Design the pin on which a drone's arm folds. Two fixed aluminium cheeks, each 6 mm thick and 13 mm apart, have 5 mm bores in line. The arm's forked tongue sits between them with thin shims; its prongs lie close to the cheeks and are also bored 5 mm.

An M3 bolt with a lock nut runs through the middle of the joint, with a 7 mm washer at each end. The nut must be tightened fully, yet the arm has to swing freely through 70 degrees by hand. In flight the joint carries up to 480 N across the pin. It works outdoors and gets no oil. We build 400 of these joints a year.

A fully tightened nut and a free arm only go together if the bolt's pull never reaches the cheeks. So the pin is a hollow sleeve, 25.2 mm long where the cheeks measure 25 mm over their outer faces, and the washers draw up on its ends. It must not come out shorter than the cheeks really measure, or the washers would clamp them. A pin of just 25 mm would have nothing in hand: two cheeks and their gap can easily add up to 0.1 mm over 25 mm, and a bolt pull of 1 kN shortens the pin by another 0.01 mm. At 25.2 mm, with a tolerance of +0.1/0, the pin still stands at least 0.09 mm beyond such cheeks. The little end play that this gives the pin does no harm.

The outside is 4.96 mm, 0.04 mm under the bores, which lets the arm turn without visible play. The 3.1 mm bore just passes the bolt and leaves a wall of 0.93 mm. That gives 11.8 mm² of steel, and with the prongs beside the cheeks the load shears two sections: 480 N / 23.6 mm² = 20 MPa.

It is turned from stainless 303, which cuts cleanly at this small size and needs no plating that would alter the fit. It is passivated for use outdoors. The 0.3 mm chamfers on the outside lead it through cheeks, shims and tongue in assembly.

The part in FreeCAD (millimetres):

```python
"""Pivot pin. Its bolt draws a washer tight on each end, so that the nut is torqued on steel and the arm stays free."""

import FreeCAD as App
import Part
from FreeCAD import Vector

LEAD_IN = 0.3
PIVOT_D = 5
RUN_FIT = 0.04
CHEEK_T, CHEEK_GAP = 6, 13
HINGE_W = CHEEK_GAP + 2 * CHEEK_T
PIN_L = HINGE_W + 0.2  # tolerance +0.1/0, so that the washers never clamp the cheeks
PIVOT_BORE = 3.1  # the pivot is a hollow pin on a bolt with a lock nut

pin = Part.makeCylinder((PIVOT_D - RUN_FIT) / 2, PIN_L)
rims = [e for e in pin.Edges if isinstance(e.Curve, Part.Circle)]
pin = pin.makeChamfer(LEAD_IN, rims)
pin = pin.cut(Part.makeCylinder(PIVOT_BORE / 2, PIN_L))

result = pin
Part.show(result)
```
